Needed: 200 covers a year for the tool end of a 25,000 rpm spindle. The cover holds the front bearings' outer rings in their carrier and keeps chips out without rubbing.

Measured rearward from the carrier's front face, which is 99 mm across:
- bearing bore 62.005 mm; the outer ring's face lies 14.02 mm deep and must be nipped by 0.02 mm;
- a turning locknut, 47 mm across, from -4 to +4 mm;
- a turning ring with five lands, 54 mm across, from +4 to +13.4 mm;
- six M4 threads on a 78 mm circle;
- six M5 screws with 8.5 mm heads on an 81 mm circle, midway between the M4 threads. They must go in and out with the cover in place.

A spanner works on the shaft from 4.5 mm ahead of the face. Cutting pulls the bearings forward with up to 500 N.

Clamping and sealing both depend on concentric diameters, so the cover is turned from C45 with bores and spigot in one chucking, then blackened.

The plate is 4 mm thick and stays 0.5 mm clear of the spanner. Six countersunk M4 screws lie flush in it and share the 500 N at 83 N each. Six 9 mm holes let the 8.5 mm screw heads pass. They come within 0.5 mm of the front face's rim, which is thin but carries nothing; the coned edge adds metal behind.

The spigot is 61.98 mm across and 14.04 mm long, so it presses the outer ring 0.02 mm before the plate seats. It is ground to suit.

Inside, a 47.6 mm bore leaves 0.3 mm round the nut, and a 54.3 mm bore leaves 0.15 mm round the lands. The step between them stands 0.5 mm from the turning ring. A groove 52 mm across and 3 mm wide catches what passes the first gap.

The model, in FreeCAD:

```python
"""Front cover.

Z runs rearward from the cover's front face, so the carrier's front face is at z = 4.
COVER_Z, FLANGE_Z, FRONT_NUT_Z, LAB_Z and FRONT_Z count from the shaft's nose, 20 mm ahead of the cover.
"""

import math

import FreeCAD as App
import Part
from FreeCAD import Vector

M3 = (3, 0.5)
M4 = (4, 0.7)
M5 = (5, 0.8)
M6 = (6, 1)
CLEARANCE = {M3: 3.4, M4: 4.5, M5: 5.5, M6: 6.6}
SLIP = 0.02
EDGE = 0.5
COVER_Z, COVER_D, COVER_FACE_D, COVER_RIM = 20, 98, 91, 0.5
FLANGE_Z = 24
FRONT_OD = 62
FRONT_NUT_Z = 20
NUT_T = 8
FRONT_NUT_D = 47
NUT_GAP = 0.3
LAB_Z, LAB_L, LAB_D, LAB_GAP, LAB_END_GAP = FRONT_NUT_Z + NUT_T, 10, 54, 0.15, 0.5
CATCH_D = 52
CATCH_W = 3
FRONT_Z = LAB_Z + LAB_L
SPACER_OFFSET = 0.02  # the outer ring's face lies this much deeper than the inner ring's
COVER_T, COVER_NIP = FLANGE_Z - COVER_Z, 0.02  # the spigot is ground to suit: it nips the outer rings as the flange seats
COVER_L, COVER_LIP = FRONT_Z + SPACER_OFFSET - COVER_Z + COVER_NIP, LAB_Z - LAB_END_GAP - COVER_Z
CATCH_Z = (COVER_LIP - CATCH_W) / 2


def polar(radius, count, start=0):
    """Points evenly spaced on a circle, from the start angle."""
    angles = [math.radians(start + i * 360 / count) for i in range(count)]
    return [Vector(radius * math.cos(a), radius * math.sin(a), 0) for a in angles]


FLANGE_SCREWS = polar(40.5, 6)
ACCESS_D = 9
COVER_SCREWS, COVER_CSINK = polar(39, 6, 30), 9.2


def half_section(*corners):
    """The face of a turned shape from its (diameter, z) corners."""
    points = [Vector(d / 2, 0, z) for d, z in corners]
    return Part.Face(Part.makePolygon(points + points[:1]))


bore_d = FRONT_NUT_D + 2 * NUT_GAP
lab_d = LAB_D + 2 * LAB_GAP
spigot_d = FRONT_OD - SLIP

cover = half_section(
    (bore_d, 0),
    (COVER_FACE_D, 0),
    (COVER_D, COVER_T - COVER_RIM),
    (COVER_D, COVER_T),
    # Spigot that clamps the outer rings; its bore is the standing half of the labyrinth
    (spigot_d, COVER_T),
    (spigot_d, COVER_L - EDGE),
    (spigot_d - 2 * EDGE, COVER_L),
    (lab_d, COVER_L),
    (lab_d, COVER_LIP),
    (bore_d, COVER_LIP),
    # Catch groove
    (bore_d, CATCH_Z + CATCH_W),
    (CATCH_D, CATCH_Z + CATCH_W),
    (CATCH_D, CATCH_Z),
    (bore_d, CATCH_Z),
).revolve(Vector(0, 0, 0), Vector(0, 0, 1), 360)

holes = []
screw_r, csink_r = CLEARANCE[M4] / 2, COVER_CSINK / 2
for p in COVER_SCREWS:
    holes.append(Part.makeCylinder(screw_r, COVER_T + 2, p - Vector(0, 0, 1)))
    # 90 degree countersink
    holes.append(Part.makeCone(csink_r, screw_r, csink_r - screw_r, p))
for p in FLANGE_SCREWS:  # the M5 screws' heads pass with the cover in place
    holes.append(Part.makeCylinder(ACCESS_D / 2, COVER_T + 2, p - Vector(0, 0, 1)))

for hole in holes:
    cover = cover.cut(hole)

result = cover.removeSplitter()
Part.show(result)
```
